Three slides on a camera gimbal are clamped by hand levers, each turning one of these screws.

Where it works:
- Two places: through a 3.7 mm clamp piece with a 4.2 mm hole, into an M4 thread 6.9 mm deep.
- One place: through 4.6 mm of plate, into an M4 thread in a jaw 5.1 mm thick that stands 0.4 mm off the plate.
- The tip may not come out of the far side in either.

The lever:
- It lies 0.2 mm above the clamped face and is 3.2 mm thick. Its eye has twelve points, 5.62 mm across flats, between two round seats 7.3 mm wide and 0.6 deep.
- It must lift off and go back on at another angle, and is kept on by an M2 x 2.5 screw with a flat head.

Load: 0.4 N m by hand, some 500 N of pull. Sweat and damp. 600,000 a year.

The two stacks are 10.6 and 10.1 mm deep, so one length of 10 mm all but fills both threads without showing. At 600,000 a year I head the screw cold from 304 wire and roll its thread; there is hardly any waste, and the stainless stands sweat.

Under the lever is a 7 mm collar, 0.8 mm thick: 0.2 for the lever's running gap and 0.6 to fill its lower seat. It also spreads the load on the clamped face. Above it stands a hexagon of 5.5 mm. In a twelve-point eye that gives a new position every 30 degrees. The hexagon ends 0.6 mm below the upper seat, so the small screw's head pinches the lever and not the hexagon.

The M2 hole runs down into the shank and thins it. Where it overlaps the M4 thread about 5.7 mm² is left, so 500 N makes 88 MPa.

The model, in build123d:

```python
"""Clamp screw. M4, with a collar, a hexagon and a thread for the lever screw; z = 0 bears on the work"""

import math
from build123d import *

COARSE = {1.6: 0.35, 2: 0.4, 2.5: 0.45, 3: 0.5, 4: 0.7, 5: 0.8, 6.35: 1.27}  # 6.35: 1/4-20 UNC
LEVER_LIFT, LEVER_SUNK = 0.2, 0.6  # above the face that its screw bears on; the seat in each side of its eye
CLAMP_HEAD_D = 7
CLAMP_LENGTHS = (10, 8, 6.5)
HEX_AF = 5.5
HEX_TOP = 2.2


def sin(degrees):
    return math.sin(math.radians(degrees))


def cos(degrees):
    return math.cos(math.radians(degrees))


def tan(degrees):
    return math.tan(math.radians(degrees))


def polar(radius, angle):
    return radius * cos(angle), radius * sin(angle)


def trace_corners(corners, closed=True):
    """Lines and arcs through corners (x, y) or (x, y, radius)."""
    points, stops = [Vector(c[0], c[1]) for c in corners], []
    for k, corner in enumerate(corners):
        here = points[k]
        if len(corner) < 3 or not corner[2]:
            stops.append((here,))
            continue
        back, on = (points[k - 1] - here).normalized(), (points[(k + 1) % len(points)] - here).normalized()
        half = back.get_angle(on) / 2
        reach, middle = corner[2] / tan(half), (back + on).normalized() * (corner[2] / sin(half) - corner[2])
        stops.append((here + back * reach, here + middle, here + on * reach))
    edges = []
    for k, stop in enumerate(stops):
        if len(stop) == 3:
            edges.append(Edge.make_three_point_arc(*stop))
        following = stops[(k + 1) % len(stops)][0]
        if (closed or k < len(stops) - 1) and (following - stop[-1]).length > 1e-6:
            edges.append(Edge.make_line(stop[-1], following))
    return Wire(edges)


def outline(*corners):
    """A sketch through corners (x, y) or (x, y, radius); it faces +Z."""
    turning = sum(a[0] * b[1] - a[1] * b[0] for a, b in zip(corners, corners[1:] + corners[:1]))
    return Face(trace_corners(corners if turning > 0 else corners[::-1]))


def half_section(*corners):
    """Corners (radius, z), ready to revolve about Z."""
    return Plane.XZ * outline(*corners)


def tapped(at, along, thread, deep, through=False, **more):
    """A tapped hole; deep is the thread's length. A left-hand one is only marked so, and takes a left-hand tap"""
    pitch = COARSE[thread]
    core = round((thread - pitch) * 20) / 20
    tap_depth = deep + 2 * pitch * through
    return dict(at=list(at), along=list(along), d=core, depth=round(tap_depth + 1.6 * pitch + 0.3 * core, 2), tap=thread, tap_depth=tap_depth, **more)


def hole_solid(hole):
    """What drill, tap, reamer and countersink take away."""
    radius, point = hole["d"] / 2, hole["d"] / 2 / tan(59)
    cone = hole["depth"] - point * ("ream" not in hole)
    size = hole.get("tap", hole.get("ream", hole["d"])) / 2
    length = hole.get("tap_depth", cone)
    mouth = hole.get("countersink", 2 * size) / 2
    corners = [(0, -0.05), (mouth + 0.05 * (mouth > size), -0.05), (size, mouth - size), (size, length), (radius, length), (radius, cone), (0, cone + point)]
    corners = [c for k, c in enumerate(corners) if math.dist(c, corners[k - 1]) > 1e-6]
    return Plane(hole["at"], z_dir=hole["along"]) * Solid.revolve(half_section(*corners), 360, Axis.Z)


def holes(table):
    for hole in table:
        add(hole_solid(hole), mode=Mode.SUBTRACT)


COLLAR_T = LEVER_LIFT + LEVER_SUNK
CLAMP_SCREW_HOLES = [tapped((0, 0, HEX_TOP), (0, 0, -1), 2, 2.6)]


def shank(d, length, top=0.0):
    tip = 0.12 * d
    return [(d / 2, top), (d / 2, tip - length), (d / 2 - tip, -length), (0, -length)]


def hexagon(across_flats, z):
    return Pos(0, 0, z) * outline(*(polar(across_flats / math.sqrt(3), 60 * k) for k in range(6)))


length = CLAMP_LENGTHS[0]

with BuildPart() as screw:
    revolve(half_section((0, COLLAR_T), (CLAMP_HEAD_D / 2, COLLAR_T), (CLAMP_HEAD_D / 2, 0), *shank(4, length)), Axis.Z)
    extrude(hexagon(HEX_AF, COLLAR_T), HEX_TOP - COLLAR_T)
    holes(CLAMP_SCREW_HOLES)

result = screw.part
```
